A 12 mm ground shaft leaves a gearbox through a 12 x 24 x 6 mm ball bearing, and a gear fixed on the shaft bears on the inner side of that bearing. This part stops the shaft from moving back into the box: it must press on the bearing's inner ring alone, about 15.8 mm across, which lies 3 mm deep behind a 20 mm hole in the wall. It turns at 1,400 rpm, may see 300 N along the shaft, must be set by hand at assembly without marking the shaft, and is needed 40 times a year.

To reach the ring through the wall I give the collar a nose 15.6 mm across and 3.5 mm long. It touches the inner ring only, and the 26 mm body stays 0.5 mm off the gearbox.

A set screw would mark the shaft, so the collar is slit on one side and clamped by an M3 screw. With about 1.5 kN in the screw, the grip is at best 2π x 0.12 x 1.5 kN = 1.1 kN along the shaft. The ring's own stiffness takes some of that, but there is room above 300 N. I turn it from 7075, which gives the small thread a strong base, then mill the 2 mm slit and a flat seat for the screw's head. The screw lies 9.25 mm from the axis, with at least 1.5 mm of metal between its hole and the bore.

The part in OpenSCAD (millimetres):

```openscad
// Shaft collar.

$fn = 96;

CLEAR = 3.4;
LEAD_IN = 0.4;
COLLAR_BODY = 8.5;
COLLAR_SEAT = 3.5;
COLLAR_SLIT = 2;
SHAFT_LAND = 15.6;
bore = 12;
d = 26;
nose = 3.5;
screw = 3;
eps = 0.01;

h = nose + COLLAR_BODY;

// (y, z) of the screw across the slit.
y = (bore + d - 1) / 4;
z = nose + COLLAR_BODY / 2;

module collar_body() {
    rotate_extrude()
        polygon([
            [SHAFT_LAND / 2, 0],
            [SHAFT_LAND / 2, nose],
            [d / 2, nose],
            [d / 2, h - LEAD_IN],
            [d / 2 - LEAD_IN, h],
            [bore / 2, h],
            [bore / 2, 0]
        ]);
}

difference() {
    collar_body();

    translate([-COLLAR_SLIT / 2, 0, -eps])
        cube([COLLAR_SLIT, d, h + 2 * eps]);

    translate([0, y, z]) {
        rotate([0, -90, 0]) cylinder(d = screw, h = d);
        rotate([0, 90, 0]) cylinder(d = CLEAR, h = d);
    }

    translate([COLLAR_SEAT, y - 3, -eps])
        cube([d, d, h + 2 * eps]);
}
```
